Staff move a safety slider sideways with finger and thumb, perhaps in the dark. Design the knob.

All heights are from the slider's front face, where an M4 stud stands 9.5 mm high. A 2 mm cover plate lies directly on the slider, with a slot 7 mm high. On the cover come a 0.5 mm shim with a 6.1 bore and then a wave spring, 6.6 bore and 9.2 outside. Your piece must pass through all three, stand firmly on the slider and hold the spring at 1.6 mm, where it presses with about 18 N. The friction keeps the slider where it is put.

A closed door leaves 22 mm in front of the slider. The knob's shank is also the travel stop and may be slammed with 50 N. Dry indoor use, bare hands. One per board, 400 a year.

The knob has two diameters: a neck through the cover and a grip in front of it. I turn it from 10 mm hexagon brass bar. The flats give fingers a hold and take a spanner at assembly, and brass needs no coating.

The neck is 6 mm in diameter and 4.1 long: 2 for the cover, 0.5 for the shim and 1.6 for the spring. It is tightened hard against the slider, so its length alone sets the spring's 18 N, and no one has to adjust it. The hexagon's shoulder, 10 across flats, covers the 9.2 mm spring.

The grip is 13 long, which puts the end at 17.1 mm, 4.9 short of the door. Its outer end has a 45 degree chamfer for the fingers, which takes 1.3 mm off the corners and 0.5 mm off the middle of the flats.

An M4 thread runs right through. A 50 N slam halfway up the grip bends the hollow neck with 0.43 N m on 17 mm³, or 25 MPa.

CAD program (OpenSCAD, mm):

```openscad
// Slider knob. Hexagon bar, tapped M4; its neck is tightened on the slider with thread locker, and its shoulder presses the wave washer.

$fn = 96;

PLATE = 2;
KNOB_FLATS = 10;
KNOB_CORNERS = 12;
KNOB_LENGTH = 13;
KNOB_CHAMFER = 1.5;
KNOB_NECK = 6;
KNOB_THREAD = 4;
WAVE = [6.6, 9.2, 1.6];
KNOB_SHIM = [6.1, 12, 0.5];
KNOB_SHOULDER = PLATE + KNOB_SHIM[2] + WAVE[2];
eps = 0.01;

// Round bar with a chamfered top
module bar() {
    r = KNOB_CORNERS / 2;
    rotate_extrude()
        polygon([
            [0, 0],
            [r, 0],
            [r, KNOB_LENGTH - KNOB_CHAMFER],
            [r - KNOB_CHAMFER, KNOB_LENGTH],
            [0, KNOB_LENGTH]
        ]);
}

module hexagon(flats) {
    circle(r = flats / 2 / cos(30), $fn = 6);
}

module knob() {
    difference() {
        union() {
            translate([0, 0, KNOB_SHOULDER])
                intersection() {
                    bar();
                    linear_extrude(KNOB_LENGTH) hexagon(KNOB_FLATS);
                }
            cylinder(r = KNOB_NECK / 2, h = KNOB_SHOULDER + eps);
        }
        translate([0, 0, -eps])
            cylinder(r = KNOB_THREAD / 2, h = KNOB_SHOULDER + KNOB_LENGTH + 2 * eps);
    }
}

knob();
```
